A robot trails a control cable from a reel on its arm. The part wanted closes the end of the winding; the reel needs one at each end, so 50 a year.

- Cable: 150 m long, 2.5 mm thick, with a soft plastic jacket.
- Drum: 68 mm across, with 56 mm of winding width between its two shoulders. A 45 mm spigot stands out from each shoulder.
- Three M4 threads in each shoulder, on a 56 mm circle.
- A fixed plate lies 6 mm outside each shoulder. The part and its screws must not touch it.
- A fixed guard and its posts pass 95 mm from the reel's axis.
- Rain and mud; the cable is wound back by hand and may pile up at one end.

How far will the winding rise? The cable's volume is 736 cm³. Wound by hand it fills about three quarters of the space, so it needs some 980 cm³. On a 68 mm drum, 56 mm wide, that comes to a diameter of 164 mm. A disc of 180 mm stands 8 mm higher, which holds back a few turns that pile up, and passes the guard's posts by 5 mm.

I cut the disc by laser from 2 mm aluminium 5052. With button heads 2.2 mm high it takes 4.2 of the 6 mm up to the fixed plate. The bore of 45.3 mm centres it on the spigot, and three 4.5 mm holes take the screws.

The cable can rub on the rim as it is paid out. The disc is therefore tumbled to take off the sharp edges. It stays bare, as 5052 stands the wet.

CAD program (CadQuery, mm):

```python
"""Reel flange."""

import cadquery as cq

CLEAR = {3: 3.4, 4: 4.5, 5: 5.5, 6: 6.6, 8: 9.0}
REEL_R = 90
DRUM_HUB = 45
SHEET = 2

disc = (
    cq.Workplane("XY")
    .circle(REEL_R)
    .circle((DRUM_HUB + 0.3) / 2)
    .extrude(SHEET)
    .faces(">Z")
    .workplane()
    .polarArray(56 / 2, 0, 360, 3)
    .hole(CLEAR[4])
)

result = disc
```
